Four of these hold the upper plate of a serving robot's base above its bottom plate. The upper plate carries the column, trays and dishes.

The faces of the two plates are 157 mm apart. Both plates are aluminium 5052-H32 and have a 9 mm hole on the post's axis. An M8 × 25 button-head screw comes through each from outside. At the bottom it passes 6.8 mm of plate and washer; at the top 5.8 mm at the rear posts and 13 mm at the front ones. Expect about 10 kN of screw tension.

Allow 300 N down on each post, and a 46 N sideways push shared by the four. On its way up the post passes 17.5 mm holes in a deck and a moulded cover. The air is damp at times from mopping. We build 4,000 a year.

The working load is small: 300 N hardly matters to a steel bar. The screw tension sets the diameter, because the post's end presses on soft aluminium around a 9 mm hole.

At 16 mm, with a 0.5 mm chamfer, the ring from 9 to 15 mm has 113 mm², so 10 kN gives 88 MPa. A 12 mm post would leave 31 mm² and over 300 MPa, which dents the plate and loses the tension. 16 mm also passes the 17.5 mm holes.

I turn it from free-cutting steel bar, 157 mm long, and zinc plate it against the damp. Turning faces both ends square to the axis, which keeps the plates parallel.

Each end has a blind M8 thread 23 mm deep, in a hole drilled 5 mm deeper for the tap's lead. The longest reach of a screw is 19.2 mm, so none bottoms. Both ends are the same, so the post can't go in upside down.

CAD program (CadQuery, mm):

```python
"""Frame post."""

import cadquery as cq

PITCH = {3: 0.5, 4: 0.7, 5: 0.8, 6: 1, 8: 1.25, 10: 1.5}
TOP_LOW = 231
PLATE_Z = 68
PLATE_T = 6
PLATE_TOP = PLATE_Z + PLATE_T
UPPER_Z = TOP_LOW
POST_D, POST_TAP = 16, 23


def turned(points):
    """A half section (radius, z) revolved about z."""
    return cq.Workplane("XZ").polyline(points).close().revolve(360, (0, 0, 0), (0, 1, 0))


d = POST_D
length = UPPER_Z - PLATE_TOP
size = 8
depth = POST_TAP

core, drilled = (size - PITCH[size]) / 2, depth + 4 * PITCH[size]
end = [(0, drilled + core * 0.6), (core, drilled), (core, depth), (size / 2, depth), (size / 2, 0), (d / 2 - 0.5, 0), (d / 2, 0.5)]
bar = turned(end + [(r, length - z) for r, z in reversed(end)])

result = bar
```
